- Joins a small servo motor to a flat strain wave reducer in a robot's wrist, and centres one on the other.
- Datum: the motor's front face.
- Motor: 40 mm square, 29.99 mm pilot 2.5 high, four M3 screws on a 46 mm circle, put in from behind its flange.
- Reducer, in front: a 36 mm mouth 2.7 deep, and four M3 threads on a 50 mm circle. O-rings in both units need a flat ring to press on, from 32 mm outward at the motor and from 38 mm outward at the reducer.
- The motor and this part slide into a 57 mm bore in the wrist casting; the reducer, 74 mm across, stays outside, with its back face against that casting, 6 mm ahead of the motor.
- The gear runs at 6,000 rpm on the motor's shaft and tolerates hardly any runout.
- Motor torque: 0.5 N m at peak.
- The wrist is earthed through this part.
- 300 a year.

Runout decides this part, since the gear sits on the motor's own shaft. The 30 mm bore for the motor and the 36 mm nose for the reducer are turned in one chucking, with 0.01 mm of play at each.

It is a disc of 6061, 6 mm thick, with a 2.5 mm high nose. The outside is 0.04 under the 57 mm bore and slides in by hand.

The screws share the disc by angle. Four tapped M3 on 46 mm take the motor at its corners. Four clearance holes on 50 mm sit between them, opposite the motor's flat sides. There the heads, starting 22 mm from the axis, pass the motor's 20 mm half width, so the reducer can be bolted on from behind with the motor in place.

Both faces are plain, for the O-rings. At 0.5 N m strength is no issue. The aluminium stays bare, because a coating would break the earth path.

The model, in OpenSCAD:

```openscad
// J6 motor adapter.

$fn = 96;

SCREW_CLEAR = 3.4;
PLAY = 0.04;
FINE = 0.01;  // comes off the pilots that centre a wave generator
SERVO_PILOT = 30;
SERVO_PCD = 46;
SERVO_SCREW = 3;
TIP_INNER_PCD = 50;
MOUTH_D = 36;
TIP_PILOT = 2.5;
ADAPTER_D = 57;
ADAPTER_T = 6;
LEAD_IN = 0.5;
eps = 0.01;

module ring(pcd, count, start = 0) {
    for (k = [0 : count - 1])
        rotate([0, 0, start + 360 * k / count])
            translate([pcd / 2, 0, 0])
                children();
}

// A hole of diameter d through the flange.
module through(d) {
    translate([0, 0, -1])
        cylinder(d = d, h = ADAPTER_T + 1 + eps);
}

// The (radius, z) outline of the turned piece. Square outer corners are chamfered.
module lathe_profile() {
    outer = (ADAPTER_D - PLAY) / 2;
    pilot = (MOUTH_D - FINE) / 2;
    bore = SERVO_PILOT / 2;
    top = ADAPTER_T + TIP_PILOT;

    polygon([
        [bore + LEAD_IN, 0],
        [outer - LEAD_IN, 0],
        [outer, LEAD_IN],
        [outer, ADAPTER_T - LEAD_IN],
        [outer - LEAD_IN, ADAPTER_T],
        [pilot, ADAPTER_T],
        [pilot, top - LEAD_IN],
        [pilot - LEAD_IN, top],
        [bore + LEAD_IN, top],
        [bore, top - LEAD_IN],
        [bore, LEAD_IN]
    ]);
}

// From the J6 motor's face forward.
difference() {
    rotate_extrude()
        lathe_profile();

    // motor screws
    ring(SERVO_PCD, 4, 45)
        through(SERVO_SCREW);

    // screws into the reducer
    ring(TIP_INNER_PCD, 4)
        through(SCREW_CLEAR);
}
```
